Wanted: the moving race bar for the upright slide of a probe positioner, one for each side of a block 37.5 mm high that travels 12.7 mm. From the slide's centreline and the block's seat face, the running face is 14.7 mm out and seven crossed rollers of 2 mm run 3 mm behind the seat, in a 1 mm gap to the fixed bar; the back is held at 21.2 mm by a shoulder on the right and by an adjustable gib on the left, and a fixed face passes 6.6 mm behind the seat. M3 x 12 screws come through 7 mm of the block from the front, three at 10 mm pitch about the middle and 18 mm out, and are tightened after preloading; a 15 N cable pull 125 mm ahead loads the two roller rows, 28.4 mm apart, and the yearly need is 600.

The cable puts 15 x 125 / 28.4 = 66 N on each row of rollers. They touch along lines, so the bar is 440C, milled, hardened and ground. A fixed face passes only 0.6 mm behind the 6 mm high bar, so no key can reach a screw head there. The bar itself is therefore threaded M3, and its screws are tightened from the front once the gib is set. They enter by 5 mm and end 1 mm short of the bar's rear face, clear of the fixed face. The threads lie 3.3 mm from the running face, which leaves 0.8 mm of steel behind the slot in the groove's root. That slot frees the grinding wheel and holds grease. The 90° groove is 0.91 mm deep, which sets the 1 mm gap round a 2 mm roller, and its ends are countersunk to lead the rollers in. The back is plain, for shoulder or gib.

The model, in CadQuery:

```python
"""Z outer way.

x runs along the travel from the bar's middle. y = 0 is the running face, 14.7 from the slide's centreline, and the back lies at -y.
z = 0 is the rollers' plane, 3 behind the block's seat face; the bar is the same either way up.
"""

import math
import cadquery as cq

Z_CARRIAGE_L = 37.5
WAY_GAP = 1
ROLLER_D = 2
VEE_DEPTH = ROLLER_D / math.sqrt(2) - WAY_GAP / 2
RELIEF_W, RELIEF_DEPTH = 0.4, 1  # in the groove's root: it frees the grinding wheel and holds grease
WAY_CHAMFER, WAY_END_CHAMFER, VEE_LEAD_IN = 0.2, 0.4, 1.7  # a countersink at each end of a groove leads the rollers in
Z_WAY_SCREW_D = 3

way_w = 6.5
way_h = 6
way_holes = 3.3  # from the grooved face

length = Z_CARRIAGE_L
holes = (3, 10)  # count and pitch

half = way_h / 2
bar = (
    cq.Workplane("YZ")
    .polyline([(-way_w, -half), (0, -half), (0, -VEE_DEPTH), (-VEE_DEPTH, 0), (0, VEE_DEPTH), (0, half), (-way_w, half)])
    .close()
    .extrude(length / 2, both=True)
    .faces("<Z or >Z")
    .edges("|X")
    .chamfer(WAY_CHAMFER)
)

relief = cq.Workplane("XY").box(length, RELIEF_DEPTH, RELIEF_W).translate((0, -RELIEF_DEPTH / 2, 0))
bar = bar.cut(relief)

for x in (-length / 2, length / 2):
    lead_in = cq.Solid.makeCone(0, VEE_LEAD_IN, VEE_LEAD_IN, cq.Vector(x, -VEE_LEAD_IN, 0), cq.Vector(0, 1, 0))
    bar = bar.cut(cq.Workplane(obj=lead_in))

end_chamfers = (
    cq.Workplane("XY")
    .pushPoints([(-length / 2, 0), (length / 2, 0)])
    .polygon(4, 2 * WAY_END_CHAMFER)
    .extrude(half, both=True)
)
bar = bar.cut(end_chamfers)

count, pitch = holes
result = (
    bar.faces(">Z")
    .workplane(origin=(0, -way_holes, 0))
    .rarray(pitch, 1, count, 1)
    .hole(Z_WAY_SCREW_D)
)
```
